We need the short pillar that carries the universal joint under a tilting standing plate. Take the bed plate's top as zero, on the joint's vertical axis. The bed is 10 mm steel with a 30 mm hole on the axis. The pillar carries a steel plate, 184 x 100 x 12, whose underside lies at 114 mm. The joint's lower yoke is screwed on that plate; its two cheeks stand from 33 to 53 mm either side of the axis, along the plate's length. Its M8 screws, at ±76 and ±11 mm, come 1 mm through the plate.

With a patient on the plate's edge, the rams and springs pull the joint upwards with up to 7 kN. At full tilt they also push it sideways with up to 2 kN, and a stumble adds 500 N, both at the pivot, 166 mm up. Four ram flanges leave ±98 mm free round the axis. It works indoors, in a welded and coated base. 150 a year.

The pillar has to hold a pull rather than a push, so it is welded to both plates. A length of 80 x 80 x 5 square tube in S355, sawn to 114 mm, does the whole job without machining.

The width follows from the yoke. The tube's walls stand 35 to 40 mm from the axis, under the cheeks, so a push would run straight down. The pull goes round by the yoke's screws instead, and bends the top plate over the walls. The screws on one side take half of the 7 kN, and the 2.5 kN sideways, 40 mm above the plate, adds 0.7 kN: 4.2 kN x 38.5 mm on the plate's 2,400 mm³ is 67 MPa, under a third of the yield point of mild steel S235. The screw tips at ±76 mm come out well clear of the tube, and the rams have 58 mm of room on each side.

Strength is ample: 7 kN on 1,450 mm² is 4.8 MPa, and 2.5 kN x 166 mm on 33,500 mm³ adds 12 MPa. The tube needs no hole of its own, because the bed's 30 mm hole vents and drains it when the welded base is coated.

The part in FreeCAD (millimetres):

```python
"""Pedestal."""

import FreeCAD as App
import Part
from FreeCAD import Vector

TUBE_R = 4
FRAME_Z = 14
BED_T = 10
BED_Z = FRAME_Z + TUBE_R
BED_TOP = BED_Z + BED_T
YOKE_T = 12
YOKE_DROP = 40
CARRIER_T = 12
CARRIER_RISE = YOKE_DROP - YOKE_T - CARRIER_T  # pivot to the carrier's underside
CELL_H = 24
DISC_Z = 246
CARRIER_Z = DISC_Z - CELL_H - CARRIER_T
PIVOT_Z = CARRIER_Z - CARRIER_RISE
BOX, BOX_WALL, BOX_R = 80, 5, 8
PLATE_T = 12
PEDESTAL_TOP = PIVOT_Z - YOKE_DROP
PEDESTAL_H = PEDESTAL_TOP - PLATE_T - BED_TOP


def rounded_box(w, h, r, length):
    box = Part.makeBox(w, h, length, Vector(-w / 2, -h / 2, 0))
    uprights = [e for e in box.Edges if e.BoundBox.ZLength > length / 2]
    return box.makeFillet(r, uprights)


def box_section(w, h, wall, r, length):
    outside = rounded_box(w, h, r, length)
    inside = rounded_box(w - 2 * wall, h - 2 * wall, r - wall, length)
    return outside.cut(inside)


result = box_section(BOX, BOX, BOX_WALL, BOX_R, PEDESTAL_H)
Part.show(result)
```
